Each half of an extending table top hangs on two ball slides. We need the piece that ties a slide's moving member to the board above it. There are four in a table, two of them facing the other way, so 8,000 a year; one part for all four would be best.

Measure from the slide's outer face and the board's underside. The moving member is 440 mm long, with M4 threads at its middle and 185 mm to each side, 19.5 mm down. The slide's lower edge is 37 mm down. The board is 18 mm MDF. A lock's hook swings 3 to 5 mm below the board, from about 23 mm out, so nothing deeper than 3 mm may go past that.

A heavy lean on the open top pulls the board up from the slide with up to 1.2 kN, mostly near one end. The board must be adjustable sideways by half a millimetre during assembly.

An angle of 2 mm mild steel, laser-cut, folded once and zinc-plated, needs no special tool. It is as long as the moving member, 440 mm. Its web is 37 mm high, so it covers the slide, and its flange is 23 mm wide.

Four wood screws hold the board, in two pairs near the ends, because the pull gathers at one end. If one pair takes all 1,200 N, it pulls 12 mm from the web on about 110 mm of flange. That is 6 x 1,200 x 12 / (110 x 2²) = 196 MPa, under the 235 MPa yield of S235.

The screw line is 14 mm out, so 8 mm heads end at 18 mm, clear of the hook. The flange holes are 5.5 mm for 4 mm screws and give 0.75 mm of setting each way. The web's three holes are 4.5 mm. Both ends are alike, so one part fits all four places. The free corners are rounded to 3 mm.

The part in OpenSCAD (millimetres):

```openscad
// Carrier. The angle between a runner's moving member and the half above it.

$fn = 96;
eps = 0.01;

BOARD = 18;
STEEL = 2;
SCREW_HOLE = 4.5;
CORE_T = 22;
SKIN_T = 1;
FOOT_H = 12;
CAB_H = 630;
RAIL_H = 57;
GLIDE = 2;
RUN_H = 35;
CARRIER_L = 440;
CARRIER_W = 23;
CARRIER_R = 3;
CARRIER_HOLE = 5.5;  // wide, so that a half can be set across its runners
CARRIER_TAP_X = [-185, 0, 185];
CARRIER_SCREW_X = [-200, -140, 140, 200];
CARRIER_SCREW_Y = 14;
CAB_Z = FOOT_H + CORE_T + SKIN_T;
TRAY_Z = CAB_Z + CAB_H;
RAIL_Z = TRAY_Z + BOARD;
TOP_Z = RAIL_Z + RAIL_H + GLIDE;  // underside of the top boards
RUN_Z = RAIL_Z + RAIL_H - RUN_H / 2;
CARRIER_H = GLIDE + RUN_H;

CARRIER_TAPS = [for (x = CARRIER_TAP_X) [x, RUN_Z - TOP_Z]];
CARRIER_HOLES = [for (x = CARRIER_SCREW_X) [x, CARRIER_SCREW_Y]];

// Points of the bend at radius r, from the upright leg to the flange
function bend(r) = [
    for (i = [0 : $fn / 4])
        let (a = 180 - i * 360 / $fn)
        [2 * STEEL + r * cos(a), -2 * STEEL + r * sin(a)]
];

function reversed(v) = [for (i = [len(v) - 1 : -1 : 0]) v[i]];

// Cross-section, y to the right and z up
module profile() {
    polygon(concat(
        [[0, -CARRIER_H]],
        bend(2 * STEEL),
        [[CARRIER_W, 0], [CARRIER_W, -STEEL]],
        reversed(bend(STEEL)),
        [[STEEL, -CARRIER_H]]
    ));
}

// Face of a leg of width w, with its two free corners rounded
module leg_outline(w) {
    hull() {
        translate([-CARRIER_L / 2, -eps])
            square([CARRIER_L, w - CARRIER_R + eps]);
        for (side = [-1, 1])
            translate([side * (CARRIER_L / 2 - CARRIER_R), w - CARRIER_R])
                circle(r = CARRIER_R);
    }
}

module carrier() {
    difference() {
        intersection() {
            rotate([90, 0, 90])
                linear_extrude(height = CARRIER_L + 2 * eps, center = true)
                    profile();

            // upright leg
            translate([0, -eps, 0])
                rotate([-90, 0, 0])
                    linear_extrude(height = CARRIER_W + 2 * eps)
                        leg_outline(CARRIER_H);

            // flange
            translate([0, 0, -CARRIER_H - eps])
                linear_extrude(height = CARRIER_H + 2 * eps)
                    leg_outline(CARRIER_W);
        }

        for (p = CARRIER_TAPS)
            translate([p[0], -eps, p[1]])
                rotate([-90, 0, 0])
                    cylinder(d = SCREW_HOLE, h = 2 * STEEL + eps);

        for (p = CARRIER_HOLES)
            translate([p[0], p[1], -2 * STEEL])
                cylinder(d = CARRIER_HOLE, h = 2 * STEEL + eps);
    }
}

carrier();
```
